- Carries a 1.6 kg window robot by one hand. Worst pull: 93 N, when it is torn off the glass with its fan running.
- Datum: centre of the robot's flat top cover, z = 0 on its face, x lengthwise. The cover is 204 mm across.
- Cover: four 3.2 mm holes at (±67, ±13.5), for 2.9 x 13 thread-forming screws from below that enter the handle by 9.4 mm; the lead soldered to the button's board goes down with its plug through a 13 x 6.5 slot at (68.3, -4.6).
- Finger opening, closed inside by a 1.6 mm liner: 113 wide at z = 0, sides leaning in 6 degrees, top at z = 21. The liner's screws, thread-forming 2.2 x 6.5, are at (±35, 0), seat z = 24.2, and enter by 5.1 mm.
- ABS trim strip: 160 x 20.5 x 1.6, round ends, top at z = 31.5; 3 mm pegs at x = -70, -18, 18, 44.
- Button: 15 mm, flange 16.4, at x = 68.3. Its board's upper face is at z = 22.5, with thread-forming screws 2.2 x 6.5 at (78.8, ±4.2).
- Outdoors, 5 to 40 °C, sun and glass cleaner.
- 50,000 a year.

A hand pulls upward with up to 93 N, so I spread the load over four long screw bosses, about 23 N each. PC-ABS is tough enough for knocks and moulds well in a hollow shape with 2 mm walls.

The foot is 192 x 51 mm and the sides lean in to about 164 x 23.5 at the top, which also gives the mould its draft. The arch's outer edges are rounded 3 mm for the fingers. That needs material, so a lip about 4.3 mm thick stays round the opening, and the liner fits inside it.

The trim lies in a bed 1.6 mm deep. ABS and PC-ABS don't shrink alike, so only the peg at x = 18 has a round hole, 3.15 mm. The other three have slots 1 mm longer, and the bed is 0.8 mm longer than the trim. The button's hole is 16.9 mm, so its flange drops in from above. Bosses for liner and button board hang from the deck.

CAD program (build123d, mm):

```python
"""Handle. The cover's face, z = 0 in the brief, lies at z = 58.5 here; x and y are the same."""

import functools
import math
from build123d import *

ADD = Mode.ADD
CUT = Mode.SUBTRACT
SIDES = (1, -1)  # left, right
WALL = 2
THIN = 1.6
DRAFT = 0.6
BOSS = 6.2
PILOT = 2.4
SMALL_BOSS = 4.8
SMALL_PILOT = 1.8
TOP = 58.5
HANDLE_Z, FOOT, CROWN = 90, (192, 51), (164, 23.5)
HANDLE_LEAN = math.degrees(math.atan((FOOT[1] - CROWN[1]) / 2 / (HANDLE_Z - TOP)))
ARCH_X, ARCH_Z, ARCH_R, ARCH_LEAN, ARCH_BLEND = 56.5, 79.5, 6, 6, 3
TRIM, TRIM_PEGS, PEG_D = (160, 20.5), [(x, 0) for x in (-70, -18, 18, 44)], 3
TRIM_DATUM, TRIM_FLOAT = TRIM_PEGS[2], 0.5  # one peg places the trim; slots and a longer bed let the two mouldings differ in length
DECK = HANDLE_Z - THIN
HANDLE_SCREWS = [(x, s * 13.5) for x in (-67, 67) for s in SIDES]
ARCH_LIP, BRIDGE_ROOM, LINER_SCREWS, LINER_TOP = 4.3, 22.6, [(-35, 0), (35, 0)], ARCH_Z + 3.2
BUTTON_X = 68.3
BUTTON_D = 15
KEY_BOARD_TOP = 81
KEY_SCREWS = [(10.5, s * 4.2) for s in SIDES]


def around(centre, offsets):
    return [(centre[0] + x, centre[1] + y) for x, y in offsets]


def oblong(size, r=0, spots=((0, 0),), turn=0, grow=0):
    with BuildSketch() as s:
        with Locations(*spots):
            if r:
                RectangleRounded(size[0] + 2 * grow, size[1] + 2 * grow, r + grow, rotation=turn)
            else:
                Rectangle(size[0] + 2 * grow, size[1] + 2 * grow, rotation=turn)
    return s.sketch


def stadium(size, spots=((0, 0),), turn=0, grow=0):
    with BuildSketch() as s:
        with Locations(*spots):
            SlotOverall(size[0] + 2 * grow, size[1] + 2 * grow, rotation=turn)
    return s.sketch


def outline(points, r=0):
    """A closed polygon. A point's third value, or else r, rounds its corner."""
    area = sum(a[0] * b[1] - b[0] * a[1] for a, b in zip(points, [*points[1:], points[0]]))
    with BuildSketch() as s:
        Polygon(*[p[:2] for p in (points if area > 0 else points[::-1])], align=None)
        for p in points:
            if radius := p[2] if len(p) > 2 else r:
                fillet(s.vertices().sort_by_distance((p[0], p[1], 0))[0], radius)
    return s.sketch


def drafted(sketch, z0, z1, lean=0.0):
    """Solids that have the sketch's size at z0 and whose walls lean in toward z1."""
    solids = [Solid.extrude(face.moved(Pos(0, 0, z0)), (0, 0, z1 - z0)) for face in sketch.faces()]
    if not lean:
        return solids
    return [s.draft([f for f in s.faces() if abs(f.normal_at().Z) < 0.5], Plane((0, 0, z0), z_dir=(0, 0, z1 - z0)), lean) for s in solids]


def prism(sketch, z0, z1, lean=0.0, mode=ADD):
    """Feature: a drafted extrusion."""
    add(drafted(sketch, z0, z1, lean), mode=mode)


def cones(spots, d, z0, z1, lean=0.0):
    """Round solids, d across at z0, that lean in toward z1."""
    r, h = d / 2, abs(z1 - z0)
    planes = [Plane((x, y, z0), x_dir=(1, 0, 0), z_dir=(0, 0, z1 - z0)) for x, y in spots]
    return [Solid.make_cone(r, r - h * math.tan(math.radians(lean)), h, p) if lean else Solid.make_cylinder(r, h, p) for p in planes]


def boss(spots, d, tip, root, lean=DRAFT, mode=ADD):
    """Feature: bosses that are d across at the tip and widen toward the root."""
    add(cones(spots, d, tip, root, -lean), mode=mode)


def hole(spots, d, mouth, end, lean=0.0):
    """Feature: holes that are d across at the mouth."""
    add(cones(spots, d, mouth, end, lean), mode=CUT)


def lead_in(spots, d, mouth, way, size=0.3):
    """Feature: the chamfer at the mouth of holes that run from there up (1) or down (-1)."""
    add(cones(spots, d + 2 * size, mouth, mouth + way * (size + 0.1), 45), mode=CUT)


def pilot(spots, mouth, end, d=PILOT):
    """Feature: cored holes for thread-forming screws."""
    hole(spots, d, mouth, end, 0.55)
    lead_in(spots, d, mouth, math.copysign(1, end - mouth))


@functools.cache
def handle_body(inset=0):
    """The handle's outer body before the arch is cut, or with an inset the room inside it."""
    with BuildPart() as body:
        prism(stadium(FOOT, grow=-1.1 * inset), TOP, DECK - WALL if inset else HANDLE_Z, HANDLE_LEAN)
        if not inset:
            fillet(body.edges().group_by(Axis.Z)[-1], 0.8)
    return body.part


@functools.cache
def handle_arch(grow=0):
    """The opening for the fingers, 21 high."""
    slope = math.tan(math.radians(ARCH_LEAN))
    foot, head = ARCH_X + slope + grow, ARCH_X - slope * (ARCH_Z + grow - TOP) + grow
    with BuildPart() as arch:
        opening = outline([(-foot, TOP - 1), (foot, TOP - 1), (head, ARCH_Z + grow, ARCH_R + grow), (-head, ARCH_Z + grow, ARCH_R + grow)])
        extrude(opening.moved(Plane.XZ.location), 60, both=True)
    return arch.part


key_screws = around((BUTTON_X, 0), KEY_SCREWS)
peg_hole, slots = PEG_D + 0.15, [peg for peg in TRIM_PEGS if peg != TRIM_DATUM]
with BuildPart() as room:
    add(handle_body(WALL))
    prism(oblong((2 * (ARCH_X + THIN), 60)), TOP - 1, HANDLE_Z, -DRAFT, CUT)  # leaves a lip round the arch for its blend
    add(handle_body(ARCH_LIP))
    prism(oblong((2 * (ARCH_X + 4), BRIDGE_ROOM)), TOP, DECK - WALL, 0.5)
    boss(HANDLE_SCREWS, BOSS, TOP - 1, HANDLE_Z, mode=CUT)
    boss(LINER_SCREWS, SMALL_BOSS, LINER_TOP, HANDLE_Z, mode=CUT)
    boss(key_screws, SMALL_BOSS, KEY_BOARD_TOP, HANDLE_Z, mode=CUT)
with BuildPart() as handle:
    add(handle_body())
    add(handle_arch(), mode=CUT)
    fillet([e for e in handle.edges() if abs(e.center().X) < ARCH_X and abs(e.center().Y) > 10 and TOP + 1 < e.center().Z < ARCH_Z + 1], ARCH_BLEND)
    add(room.part, mode=CUT)
    prism(stadium((TRIM[0] + TRIM_FLOAT, TRIM[1]), grow=0.15), DECK, HANDLE_Z + 1, mode=CUT)
    hole([(BUTTON_X, 0)], BUTTON_D + 1.9, HANDLE_Z, DECK - WALL - 0.5)
    hole([TRIM_DATUM], peg_hole, HANDLE_Z, DECK - WALL - 0.5)
    prism(stadium((peg_hole + 2 * TRIM_FLOAT, peg_hole), slots), DECK - WALL - 0.5, HANDLE_Z, mode=CUT)
    pilot(HANDLE_SCREWS, TOP, 79)
    pilot(LINER_SCREWS, LINER_TOP, HANDLE_Z, SMALL_PILOT)
    pilot(key_screws, KEY_BOARD_TOP, DECK - 1.2, SMALL_PILOT)

result = handle.part
```
